A cook locks and unlocks a pair of tongs by pulling or pushing this piece with finger and thumb, and hangs them up by it on a hook up to 8 mm thick. It sits on the end of a 1 mm steel plate that finishes in a round eye, 19 mm outside and 14 mm inside, joined to the plate by a neck about 8 mm wide; from the eye's centre there are 12 mm of room towards the neck before the tongs' arms get in the way. The hand may pull with 70 N, the place gets as hot as 130 °C, it is washed by machine, and 200,000 are wanted each year.

Bare 1 mm steel would cut into the fingers, so the eye gets a thick, soft coat. Silicone takes the heat and the washing.

I mould it round the eye instead of stretching a finished ring over it. The rubber then passes through the eye and closes on itself, so a 70 N pull bears on steel and does not depend on a bond.

The shape is a plain torus of 6.5 mm section, 23 mm outside with a 10 mm hole. The hole passes the 8 mm hook with 2 mm to spare, and the 11.5 mm outer radius stays within the 12 mm of room. The eye's band lies in the middle of the section, with about 2 mm of silicone over its edges and 2.5 mm over its faces.

The mould parts in the plate's middle plane and shuts on the neck, so the round section leaves both halves freely.

CAD program (CadQuery, mm):

```python
"""Pull ring."""

from math import atan2, cos, degrees, radians, sin
import cadquery as cq

SHEET = 0.9
SPREAD = 17.5  # each open arm, from the middle
WEB = 11  # pivot to the back of the web
TAIL, TIP = 13.5, 286
PIVOT_HOLE = 4.1
RIVET_D = 4
PLATE_T = 1
PLATE_R = 1.5
SHOULDER = 2.5  # where the taper starts
OVERSWING = 2  # degrees that each arm may fly past its stop before its tail meets the taper
RING_AT, RING_D, RING_HOLE = 28.5, 23, 10
EYE_D, EYE_HOLE = 19, 14
INSIDE = WEB - SHEET
TIP_DROP = 8.3  # inner edge of the tip, below the pivot
SWING = SPREAD - degrees(atan2(TIP_DROP, TIP))


def tail_end(spread):
    """Where the end of a web bears on the lock plate."""
    a = radians(spread)
    return INSIDE * cos(a) - TAIL * sin(a), INSIDE * sin(a) + TAIL * cos(a)


PLATE_W = round(2 * tail_end(SPREAD - SWING)[0] - (PIVOT_HOLE - RIVET_D), 1)


def make_lock_plate_end():
    """The end of the lock plate from its shoulder up, with the eye at the origin."""
    neck_x, neck_y = tail_end(SPREAD + OVERSWING)
    end_x = neck_x + (neck_x - PLATE_W / 2) / 2
    end_y = neck_y + (neck_y - SHOULDER) / 2
    # Taper, neck and the eye inside the ring
    taper = (
        cq.Workplane("XY", origin=(0, -RING_AT, 0))
        .polyline([(-PLATE_W / 2, SHOULDER), (PLATE_W / 2, SHOULDER), (end_x, end_y), (-end_x, end_y)])
        .close()
        .extrude(PLATE_T / 2, both=True)
    )
    eye = cq.Workplane("XY").circle(EYE_D / 2).extrude(PLATE_T / 2, both=True)
    hole = cq.Workplane("XY").circle(EYE_HOLE / 2).extrude(PLATE_T, both=True)
    return (
        taper.union(eye)
        .edges("|Z")
        .edges(cq.selectors.BoxSelector((-EYE_D / 2, -EYE_D / 2, -PLATE_T), (EYE_D / 2, -1, PLATE_T)))
        .fillet(PLATE_R)
        .cut(hole)
    )


ring = (
    cq.Workplane("XZ")
    .moveTo((RING_D + RING_HOLE) / 4, 0)
    .circle((RING_D - RING_HOLE) / 4)
    .revolve(360, (0, 0, 0), (0, 1, 0))
    .cut(make_lock_plate_end())
)

result = ring
```
